This part stands still in a hydraulic wheel motor's valve cover. Its flat face feeds ten cylinders in a steel block that turns against it, either way, at up to 100 rpm. It must follow wear. Heights run from that face; 0° is an outermost point of the eight-lobe cam track.

- Block: land 95 to 129 mm across, ten 11.1 mm feed holes on a 112 mm circle. Each cam slope needs one opening, B at 11.25°, A at −11.25°, and so on round. No cylinder may be shut at dead centre.
- Cover bores: 141 mm from height 9 to 33, 130 to 66, 118 to a ledge at 98. Galleries: A 33 to 49, B 66 to 82. Seals in the bores: 22, 57, 89.
- Eight springs under the ledge: 12 mm across, 25.5 fitted.
- Timing screw: radius 41, 11.25°; 12 mm shoulder down to 87, then M10 x 16.
- Oil: 85 °C, 350 bar peak in either line. Inner leakage must reach the case, below 9.

3,000 yearly.

A turning face has to stay sealed as it wears, so I make a stepped sleeve that floats: 0.08 mm play in the bores and 1.5 mm free under the ledge. Line A presses on π(70.5² − 65²) = 2,340 mm², or 82 kN at 350 bar. Line B's step is practically equal, so both directions seal alike.

Sixteen 11.1 mm holes stand 22.5° apart. Midway between two, a feed hole overlaps both by about 0.1 mm and traps no oil. The A holes meet 10 mm cross holes into their gallery. The B holes end in a groove with a 100 mm root; without it, the 118 mm neck would cover most of their mouths.

A 4 mm vent drains the hollow centre to the case. Tapered lead-ins spare the seals during fitting.

GJS-600 hollow bar is turned and drilled; its graphite helps it slide on steel. Nitriding hardens it with little distortion. The steps are ground in one holding to stay concentric, and the face is lapped flat to seal.

CAD program (build123d, mm):

```python
"""Distributor."""

from math import cos, radians, sin, tan
from build123d import *

EDGE = 1
CARBIDE = 140  # point angle of carbide drills
SUPPORT_H = 145
CAM_T = 49
LOBES = 8
BLOCK_T = 62
FEED_R = 56
FEED_D = 11.1  # 0.1 of underlap, so that no cylinder is ever shut
LAND_H = 2.5
STEPS = ((70.5, 42), (65, 75), (59, 107))  # distributor bores, radius and top, from the cover's cam face, 9 below the valve face: 1.1 x the area that parts the valve faces
GALLERY_H = 16
SLEEVE_PLAY, SLEEVE_BORE_R, FLOAT, WAIST_ROOT = 0.08, 30, 1.5, 50
SLEEVE_HOLLOW = [(42, 0), (42, 50), (SLEEVE_BORE_R, 62)]
CROSS_D, VENT_D, VENT_AT = 10, 4, 5
SPRING_R, POCKET_D, POCKET_DEPTH = 39.5, 12.5, 24
LOCK_D = 12
LOCK_THREAD = 10
LOCK_R, LOCK_SUNK, LOCK_CORE, LOCK_TAP, LOCK_DRILL = 41, 9.5, 8.5, 28.5, 32  # in the distributor
SUPPORT_Z = 97
CAM_Z = SUPPORT_Z + SUPPORT_H
BLOCK_Z, COVER_Z = CAM_Z + CAM_T / 2, CAM_Z + CAM_T
VALVE_Z = BLOCK_Z + BLOCK_T / 2 + LAND_H
SLEEVE = [(r - SLEEVE_PLAY / 2, COVER_Z + top - FLOAT - VALVE_Z) for r, top in STEPS]
SLEEVE_H, CROSS_AT = SLEEVE[2][1], SLEEVE[0][1] + FLOAT + GALLERY_H / 2
LOBE = 360 / LOBES
A_ANGLES, B_ANGLES = ([LOBE * (k + side / 4) for k in range(LOBES)] for side in (-1, 1))
UP = (Align.CENTER, Align.CENTER, Align.MIN)
DOWN = (Align.CENTER, Align.CENTER, Align.MAX)


def polar(r, angle):
    return r * cos(radians(angle)), r * sin(radians(angle))


SPRING_XY = [polar(SPRING_R, a) for a in A_ANGLES]
LOCK_XY = polar(LOCK_R, B_ANGLES[0])


def rounded(corners):
    """A polygon of (x, y) or (x, y, blend radius)."""
    with BuildSketch() as section:
        Polygon(*[p[:2] for p in corners], align=None)
        for x, y, blend in (p for p in corners if len(p) == 3):
            fillet(section.vertices().sort_by_distance((x, y, 0))[0], blend)
    return section.sketch


def turned(points):
    """A half section of (r, z) or (r, z, blend radius), revolved about Z."""
    with BuildPart() as body:
        with BuildSketch(Plane.XZ):
            add(rounded(points))
        revolve(axis=Axis.Z)
    return body.part


def band(inner, outer, low, high):
    return [(inner, low), (outer, low), (outer, high), (inner, high)]


def point_length(d, angle=CARBIDE):
    return d / 2 / tan(radians(angle / 2))


def drilled(d, depth, thread_d=0, thread_depth=0, point=118):
    """A blind hole down from z = 0 with its point, and its thread if it is tapped."""
    mouth = [(thread_d / 2, 0), (thread_d / 2, -thread_depth), (d / 2, -thread_depth)] if thread_d else [(d / 2, 0)]
    return turned([(0, 0), *mouth, (d / 2, -depth), (0, -depth - point_length(d, point))])


def sleeve_profile(stock=0):
    """The distributor's three steps, each with a lead-in for its seal."""
    points = [(0, 0)]
    for r, top in SLEEVE:
        points += [(r + stock, points[-1][1]), (r + stock, top - 2 * EDGE), (r + stock - EDGE, top)]
    return points[1:]


waist = SLEEVE[1][1]
with BuildPart() as sleeve:
    add(turned(sleeve_profile() + [(SLEEVE_BORE_R, SLEEVE_H)] + SLEEVE_HOLLOW[::-1]))
    add(turned(band(WAIST_ROOT, STEPS[1][0], waist, waist + GALLERY_H)), mode=Mode.SUBTRACT)
    for angles, depth in ((A_ANGLES, CROSS_AT + CROSS_D / 2), (B_ANGLES, waist + EDGE)):
        with Locations(*[polar(FEED_R, a) for a in angles]):
            add(drilled(FEED_D, depth, point=CARBIDE), rotation=(180, 0, 0), mode=Mode.SUBTRACT)
    with Locations(*[Plane((*polar(STEPS[1][0], a), CROSS_AT), z_dir=polar(1, a)) for a in A_ANGLES]):
        Cylinder(CROSS_D / 2, STEPS[1][0] - FEED_R, align=DOWN, mode=Mode.SUBTRACT)
    with Locations(Plane((0, 0, VENT_AT), z_dir=(1, 0, 0))):
        Cylinder(VENT_D / 2, STEPS[0][0], align=UP, mode=Mode.SUBTRACT)
    with Locations((0, 0, SLEEVE_H)):
        with Locations(*SPRING_XY):
            Hole(POCKET_D / 2, POCKET_DEPTH)
        with Locations(LOCK_XY):
            Hole(LOCK_D / 2, LOCK_SUNK)
            add(drilled(LOCK_CORE, LOCK_DRILL, LOCK_THREAD, LOCK_TAP, CARBIDE), mode=Mode.SUBTRACT)

result = sleeve.part
```
